This body grips a tool holder by its flange and encloses a steel core. Datum: holder's axis at the rack face; y points to the mouth.

- Holder: flange diameter 50 mm; 60° groove centred 6.1 mm up, 3.87 mm wide at diameter 45, root 44.3 and 3.75 mm wide.
- Core: U-shaped plate, 3.1 to 9.1 mm up, y −75 to −20, with four 4 mm through holes. Over 18 × 20 mm at y −61.4 only its top 3.5 mm remains.
- Core faces level with the rack: 10.2 mm collars with pins (x ±20, y −60.5), 8.2 mm screw sleeves (y −70.5), 5 mm studs 12.1 mm tall (x ±24.7, y −27).
- M6 screws, 12 mm washers, from above.

The holder enters with at most 150 N, stays against 25 N, weighs 3 kg and may pull up with 150 N. Life: 20,000 cycles, dusty, ungreased. Room: 90 mm wide while moving, 15 mm high. Yearly need: 10,000.

The groove's root must pass the mouth and then be held, so the body needs springs. I mould them in: acetal bends far, and runs dry on steel.

Each arm ends in a finger whose neck tapers from about 4 to 2.7 mm. The tongues on the heads stand 35.3 mm apart, so each moves 4.5 mm, at roughly 2.7% strain. That is too much for endless life, and the 20,000 cycles need a test.

The seat is 50.4 mm across, with a ridge 3.6 mm wide at its crest, which leaves 0.27 mm of play in the groove. A central slot leaves two arcs that centre the flange.

The body is moulded round the core, 12 mm thick, and parts at the ridge's crest, so there is no undercut. Plastic fills the core's four holes and locks the skins together. Heads, lips and arm ends are cored out to a 3 mm floor against sinking. Recesses, open at the rear corners, let the washers reach steel.

The model, in FreeCAD:

```python
"""Body, drawn upside down: the origin is on the holder's axis, and the rack face is on top, at z = 12.1."""

import FreeCAD as App
import Part
from FreeCAD import Vector
from math import copysign, cos, radians, sin, sqrt, tan


def paired(*places):
    """Each place of the right half, and its twin on the left."""
    return [(side * x, y) for x, y in places for side in (-1, 1)]


UP, RIGHT = Vector(0, 0, 1), Vector(1, 0, 0)
THICK = 12
MID = THICK / 2  # middle of the ridge, and the mould's parting
DRAFT, POCKET_DRAFT = 0.75, 2
EDGE_R = 0.6
SEAT_D = 50.4
CREST_D = 45
CREST_W, TONGUE_W = 3.6, 3.6  # 0.27 and 0.15 of play in the groove
FLANK = 30
REAR_Y = -76.5
REAR_FLAT = 10
HEEL, CORNER = (25.5, -78), (29.2, -74.7)  # clipped rear corner
HIP, SHOULDER = (34.2, -16), (34.4, 9.6)  # curved back of the finger
TIP_Y = 20.8
TIP_OUT, TIP_IN = 28.8, 22.4
CHEEK, CHIN = (21, 12.9), (23.1, 8.4)  # inner wall of the head
THROAT, NECK = (32, 4.3), (31.8, -2)  # the finger's side of the relief slot
ROOT, NIB = (30.2, -11.3), (28.3, -8.4)  # where the slot's round end begins and ends
LIP_Y, LIP_WRAP = 5.2, 14  # the lips curl so many degrees past the holder's axis
LIP_TOP, LIP_SIDE, LIP_BACK = (25.6, LIP_Y), (29.6, 2.9), (29.5, -2)
SLOT_Y, SLOT_R, SLOT_ANGLE = -39.7, 6.6, 7.5  # central slot: its round end, and the lean of its sides
MOUTH = 35.2
CREST_Y = 12.5
TONGUE = [(24, 20.4), (19, 20.1), (MOUTH / 2, CREST_Y), (20, 8.1), (24.5, 8.9)]
TONGUE_ROOT = [(26, 19.9), (22.6, 19.9), (21.3, 12.9), (23.4, 8.9), (26, 10)]
TONGUE_FLANK = 1.8
HOLLOWS = [(1.2, [(31.6, 6.8), (31.6, 9.2), (27.1, 18.2), (24.2, 18.2), (23, 11.4)]),  # head: corner radius, corners
           (0.7, [(26.5, 2.6), (26.6, -2), (25.8, -6.6), (27.3, -6.9), (28.1, -2), (28, 2.6)]),  # seat lip
           (1.2, [(19.6, -18), (22.5, -19.5), (31, -19.5), (31.3, -15.3), (23.3, -12.9)])]  # arm
PITCH = 40
PIN_Y = -60.5
SCREW_Y = PIN_Y - 10
SCREW_HOLE = 6.6
HEAD_RECESS = 13
PROUD = 0.1  # the steel stands above the plastic where rack and washers bear
MOUNT_Z = THICK + PROUD
PINS = paired((PITCH / 2, PIN_Y))
SCREWS = paired((PITCH / 2, SCREW_Y))
POCKET_W, POCKET_L, POCKET_R, POCKET_Y = 15, 17, 2.5, -61.4
POCKET_DEPTH = 4
WINDOW_D, WINDOW_Y = 4, -65.5  # left by the mould pins that clamp the core's bridge
MARK_D, MARK_DEPTH = 4.5, 0.1
MARKS = [(23.6, -34), (26.6, 13.7)]  # ejector marks
SKIN = 3  # plastic over each face of the core
CORE_REAR = -75.2
CORE = [(0, -74), (13, -74), (18.5, CORE_REAR), (25, CORE_REAR), (26.8, -73), (30.7, -21.5), (20.5, -21.5), (18, -19.5),
        (11.8, -24.2), (9.5, -43), (5, -48.5), (0, -48.5)]
CORE_R, CORE_EDGE_R, CAST_R = 2, 1, 0.6
LINING = 1.5  # plastic between the pocket and the core
BRIDGE_T = THICK - POCKET_DEPTH - LINING - SKIN
KEY_D, KEYS = 4, [(17, -33), (19, -45)]  # holes that tie the two skins together
STUD_D, STUD = 5, (24.7, -27)
COLLAR_D = 10.2
SLEEVE_D = 8.2
WEB_W, WEB_Z = 4, THICK - 1.5  # between collar and sleeve
PIN_D = 6
PIN_PLAY, PIN_TIGHT = 0.06, 0.02  # in the rack and in the core, before plating
PIN_L, SHANK_D, SHANK_L = 6, 5, 8.5
PIN_CHAMFER = 0.6
LEAD_IN, LEAD_ANGLE = 0.6, 30
PIN_PLACES = [Vector(x, y, MOUNT_Z) for x, y in PINS]
HOLE_CHAMFER = 0.2


def polyline(*points):
    """Straight edges from point to point."""
    points = [Vector(*p) for p in points]
    return [Part.LineSegment(a, b).toShape() for a, b in zip(points, points[1:])]


def tangent_arc(before, end):
    """An arc that carries the edge before it smoothly on to the end."""
    start, along = before.valueAt(before.LastParameter), before.tangentAt(before.LastParameter)
    end = Vector(*end)
    half = (end - start) * 0.5
    middle = start + (along * half.Length + half) * (half.Length / (half.Length + half.dot(along)))
    return Part.Arc(start, middle, end).toShape()


def redraw(side, start, middle, end):
    """A line or an arc, whichever the side is, through new points."""
    if isinstance(side.Curve, Part.Line):
        return Part.LineSegment(start, end).toShape()
    return Part.Arc(start, middle, end).toShape()


def round_corner(sides, corner, radius):
    """Fillet the corner nearest to the given place, in a closed run of lines and arcs."""
    corner = Vector(*corner)
    i = min(range(len(sides)), key=lambda k: sides[k].valueAt(sides[k].FirstParameter).distanceToPoint(corner))
    before, after = sides[i - 1], sides[i]
    u, v = before.LastParameter, after.FirstParameter
    turn = copysign(1, before.tangentAt(u).cross(after.tangentAt(v)).z)
    # Close in on the centre, which lies one radius from both sides
    for _ in range(20):
        m, n = UP.cross(before.tangentAt(u)) * turn, UP.cross(after.tangentAt(v)) * turn
        a, b = before.valueAt(u).dot(m) + radius, after.valueAt(v).dot(n) + radius
        det = m.x * n.y - m.y * n.x
        centre = Vector((a * n.y - b * m.y) / det, (b * m.x - a * n.x) / det, 0)
        u, v = before.Curve.parameter(centre), after.Curve.parameter(centre)
    middle = centre - (m + n).normalize() * radius
    arc = Part.Arc(before.valueAt(u), middle, after.valueAt(v)).toShape()
    sides[i - 1] = before.Curve.toShape(before.FirstParameter, u)
    sides[i:i + 1] = [arc, after.Curve.toShape(v, after.LastParameter)]


def rounded_polygon(corners, radius):
    """Sides of a polygon with all its corners filleted."""
    sides = polyline(*corners, corners[0])
    for corner in corners:
        round_corner(sides, corner, radius)
    return sides


def rounded_rectangle(x, y, width, length, radius):
    """Sides of a rectangle around its centre."""
    w, h = width / 2, length / 2
    return rounded_polygon([(x - w, y - h), (x + w, y - h), (x + w, y + h), (x - w, y + h)], radius)


def make_wire(sides, inset=0, z=0):
    """Closed wire of the sides, moved inwards and up."""
    edges = []
    for side in sides:
        first, last = side.ParameterRange
        points = [side.valueAt(t) + UP.cross(side.tangentAt(t)) * inset + UP * z
                  for t in (first, (first + last) / 2, last)]
        edges.append(redraw(side, *points))
    return Part.Wire(edges)


def make_drafted(sides, height, angle):
    """Solid on a smooth outline, whose walls lean in by the angle on their way up."""
    return Part.makeLoft([make_wire(sides), make_wire(sides, height * tan(radians(angle)), height)], True, True)


def rings(shape, places, heights):
    """The shape's full circles around the places, at these heights."""
    centres = [Vector(x, y, z) for x, y in places for z in heights]
    return [e for e in shape.Edges if any(e.CenterOfMass.distanceToPoint(c) < 0.01 for c in centres)]


def make_pin():
    head = Part.makeCylinder((PIN_D - PIN_PLAY) / 2, PIN_L)
    head = head.makeChamfer(PIN_CHAMFER, [e for e in head.Edges if e.CenterOfMass.z > PIN_L - 0.01])
    # Shank, pressed into the core up to the shoulder
    radius = (SHANK_D + PIN_TIGHT) / 2
    shank = Part.makeCylinder(radius, SHANK_L - LEAD_IN, Vector(), -UP)
    lead = Part.makeCone(radius, radius - LEAD_IN * tan(radians(LEAD_ANGLE)), LEAD_IN,
                         Vector(0, 0, LEAD_IN - SHANK_L), -UP)
    return head.multiFuse([shank, lead]).removeSplitter()


def make_core_blank():
    """The core without its drilled holes."""
    right = [(x, y) for x, y in CORE if x > 0]
    plate = rounded_polygon(right + [(-x, y) for x, y in reversed(right)], CORE_R)
    blank = Part.Face(make_wire(plate, z=SKIN)).extrude(UP * (THICK - 2 * SKIN))
    blank = blank.cut([Part.makeCylinder(KEY_D / 2, THICK, Vector(x, y, 0)) for x, y in paired(*KEYS)])
    blank = blank.makeFillet(CAST_R, [e for e in blank.Edges if e.CenterOfMass.z < SKIN + 0.01])
    # The bridge is sunk under the body's pocket
    bridge_z = SKIN + BRIDGE_T
    sink = rounded_rectangle(0, POCKET_Y, POCKET_W + 2 * LINING, POCKET_L + 2 * LINING, POCKET_R + LINING)
    blank = blank.cut(Part.Face(make_wire(sink, z=bridge_z)).extrude(UP * THICK))
    blank = blank.makeFillet(CAST_R, [e for e in blank.Edges if abs(e.CenterOfMass.z - bridge_z) < 0.01])
    blank = blank.makeFillet(CORE_EDGE_R, [e for e in blank.Edges if e.CenterOfMass.z > THICK - SKIN - 0.01])
    # Studs that stand between the mould's halves
    studs = paired(STUD)
    blank = blank.multiFuse([Part.makeCylinder(STUD_D / 2, MOUNT_Z, Vector(x, y, 0)) for x, y in studs])
    blank = blank.removeSplitter()
    blank = blank.makeFillet(CAST_R, rings(blank, studs, (SKIN, THICK - SKIN)))
    # Collars and sleeves bear on the rack, so that the screws clamp steel only
    blank = blank.multiFuse([Part.makeCylinder(COLLAR_D / 2, MOUNT_Z - MID, Vector(x, y, MID)) for x, y in PINS])
    blank = blank.removeSplitter()
    blank = blank.makeFillet(CAST_R, rings(blank, PINS, [THICK - SKIN]))
    sleeves = [Part.makeCylinder(SLEEVE_D / 2, MOUNT_Z - MID, Vector(x, y, MID)) for x, y in SCREWS]
    webs = []
    for x, y in PINS:
        web = Part.Face(make_wire(rounded_rectangle(x, (WEB_Z + MID) / 2, WEB_W, WEB_Z - MID, CORE_EDGE_R)))
        web = web.rotated(Vector(), RIGHT, 90).translated(Vector(0, y, 0))
        webs.append(web.extrude(Vector(0, SCREW_Y - PIN_Y, 0)))
    return blank.multiFuse(sleeves).multiFuse(webs).removeSplitter()


def make_core():
    holes = []
    for x, y in PINS:
        holes.append(Part.makeCylinder(SHANK_D / 2, MOUNT_Z, Vector(x, y, 0)))  # 5 H7
        holes.append(Part.makeCone(SHANK_D / 2, SHANK_D / 2 + HOLE_CHAMFER, HOLE_CHAMFER,
                                   Vector(x, y, MOUNT_Z - HOLE_CHAMFER)))
    for x, y in SCREWS:
        holes.append(Part.makeCylinder(SCREW_HOLE / 2, MOUNT_Z, Vector(x, y, 0)))
    return make_core_blank().cut(holes)


def make_outline():
    """Base, arms, seat lips and fingers, at the parting."""
    rear = polyline((-REAR_FLAT, REAR_Y), (REAR_FLAT, REAR_Y))[0]
    sides = [tangent_arc(rear, HEEL)]
    sides += polyline(HEEL, CORNER, HIP)
    sides.append(tangent_arc(sides[-1], SHOULDER))
    sides += polyline(SHOULDER, (TIP_OUT, TIP_Y), (TIP_IN, TIP_Y), CHEEK, CHIN, THROAT, NECK)
    sides.append(tangent_arc(sides[-1], ROOT))
    sides.append(tangent_arc(sides[-1], NIB))
    sides.append(Part.Arc(Vector(*NIB), Vector(*LIP_BACK), Vector(*LIP_SIDE)).toShape())
    crest_x = sqrt((CREST_D / 2) ** 2 - LIP_Y ** 2)
    sides += polyline(LIP_SIDE, LIP_TOP, (crest_x, LIP_Y))
    crest = Part.Arc(Vector(crest_x, LIP_Y), Vector(0, -CREST_D / 2), Vector(-crest_x, LIP_Y)).toShape()
    twins = []
    for side in reversed(sides):
        first, last = side.ParameterRange
        points = [side.valueAt(t) for t in (last, (first + last) / 2, first)]
        twins.append(redraw(side, *[Vector(-p.x, p.y, 0) for p in points]))
    outline = [rear] + sides + [crest] + twins
    rounds = {1: [HEEL, CORNER, (TIP_OUT, TIP_Y), (TIP_IN, TIP_Y), CHIN, NIB, (CREST_D / 2, LIP_Y)],
              2: [LIP_SIDE], 3: [SHOULDER, THROAT, LIP_TOP, CHEEK]}
    for r, corners in rounds.items():
        for corner in paired(*corners):
            round_corner(outline, corner, r)
    return outline


def make_slot():
    """Upper half of the central slot, up into the seat."""
    lean = radians(SLOT_ANGLE)
    wires = []
    for r, z in ((SLOT_R, MID), (SLOT_R + MID * tan(radians(DRAFT)), THICK)):
        side = Vector(r * cos(lean), SLOT_Y - r * sin(lean), z)
        top = side + Vector(tan(lean), 1, 0) * (LIP_Y - SLOT_Y)
        left_side, left_top = Vector(-side.x, side.y, z), Vector(-top.x, top.y, z)
        wires.append(Part.Wire([Part.LineSegment(left_top, left_side).toShape(),
                                Part.Arc(left_side, Vector(0, SLOT_Y - r, z), side).toShape(),
                                Part.LineSegment(side, top).toShape(),
                                Part.LineSegment(top, left_top).toShape()]))
    return Part.makeLoft(wires, True, True)


def make_tongue():
    """Upper half of the right head's tongue, which runs in the holder's groove."""
    tongue = make_drafted(rounded_polygon(TONGUE, 1), TONGUE_W / 2, DRAFT).translated(UP * MID)
    root = polyline(*TONGUE_ROOT, TONGUE_ROOT[0])
    round_corner(root, min(TONGUE_ROOT), 3)
    flank = Part.Face(make_wire(root)).translated(Vector(-TONGUE_FLANK, 0, MID + TONGUE_W / 2))
    flank = flank.extrude(Vector(TONGUE_FLANK, 0, TONGUE_FLANK * tan(radians(FLANK))))
    return tongue.fuse(flank).removeSplitter()


def make_hollow(radius, corners):
    """What is cored out from below, on both sides."""
    hollow = make_drafted(rounded_polygon(corners, radius), THICK - SKIN, DRAFT)
    hollow = hollow.makeFillet(radius / 2, [e for e in hollow.Edges if e.CenterOfMass.z > THICK - SKIN - 0.01])
    return [hollow, hollow.mirror(Vector(), RIGHT)]


def make_moulding():
    """The body's outer form, with the room of core and pins still filled."""
    # Upper half, drafted from the parting
    form = make_drafted(make_outline(), MID, DRAFT).translated(UP * MID)
    form = form.cut(make_slot()).removeSplitter()
    form = form.makeFillet(EDGE_R, [e for e in form.Edges if e.CenterOfMass.z > THICK - 0.01])
    # Seat wall and the flank of its ridge
    crest = Vector(CREST_D / 2, MID + CREST_W / 2, 0)
    flank = crest + Vector(1, tan(radians(FLANK)), 0) * ((SEAT_D - CREST_D) / 2)
    wall = flank + Vector(tan(radians(DRAFT)), 1, 0) * (THICK - flank.y)
    edge = wall + Vector(cos(radians(5)), sin(radians(5)), 0) * 2
    inside = crest - (flank - crest).normalize()
    seat = polyline(inside, flank, wall, edge, (CREST_D / 2 - 2, THICK + 1), inside)
    round_corner(seat, wall, EDGE_R)
    seat = Part.Face(make_wire(seat)).rotated(Vector(), RIGHT, 90).rotated(Vector(), UP, LIP_WRAP)
    form = form.cut(seat.revolve(Vector(), -UP, 180 + 2 * LIP_WRAP))
    tongue = make_tongue()
    form = form.multiFuse([tongue, tongue.mirror(Vector(), RIGHT)]).removeSplitter()
    form = form.fuse(form.mirror(UP * MID, UP)).removeSplitter()
    # Pocket
    pocket = rounded_rectangle(0, POCKET_Y, POCKET_W, POCKET_L, POCKET_R)
    form = form.cut(make_drafted(pocket, -POCKET_DEPTH, -POCKET_DRAFT).translated(UP * THICK))
    floor_and_rim = []
    for e in form.Edges:
        c = e.CenterOfMass
        if (abs(c.x) < POCKET_W / 2 + 0.1 and abs(c.y - POCKET_Y) < POCKET_L / 2 + 0.1
                and min(abs(c.z - THICK), abs(c.z - THICK + POCKET_DEPTH)) < 0.01):
            floor_and_rim.append(e)
    form = form.makeFillet(EDGE_R, floor_and_rim)
    # Windows down to the core's bridge
    wide = WINDOW_D / 2 + SKIN * tan(radians(DRAFT))
    form = form.cut([Part.makeCone(WINDOW_D / 2, wide, SKIN, Vector(0, WINDOW_Y, SKIN + BRIDGE_T)),
                     Part.makeCone(WINDOW_D / 2, wide, SKIN, Vector(0, WINDOW_Y, SKIN), -UP)])
    # Recesses for screw heads and washers, open through the rear corners
    recesses = []
    for x, y in paired(((PITCH + HEAD_RECESS) / 2, SCREW_Y - HEAD_RECESS / 2)):
        recess = rounded_rectangle(x, y, 2 * HEAD_RECESS, 2 * HEAD_RECESS, HEAD_RECESS / 2)
        recesses.append(make_drafted(recess, -SKIN - PROUD, POCKET_DRAFT).translated(UP * (SKIN + PROUD)))
    form = form.cut(recesses)
    for hollow in HOLLOWS:
        form = form.cut(make_hollow(*hollow))
    # Ejector marks
    form = form.cut([Part.makeCylinder(MARK_D / 2, MARK_DEPTH, Vector(x, y, THICK - MARK_DEPTH))
                     for x, y in paired(*MARKS)])
    return form.removeSplitter()


form, core, pin = make_moulding(), make_core(), make_pin()
body = form.cut(core).cut([pin.translated(place) for place in PIN_PLACES]).removeSplitter()

result = max(body.Solids, key=lambda s: s.Volume)  # no melt reaches the chamfers under the pins' shoulders
Part.show(result)
```
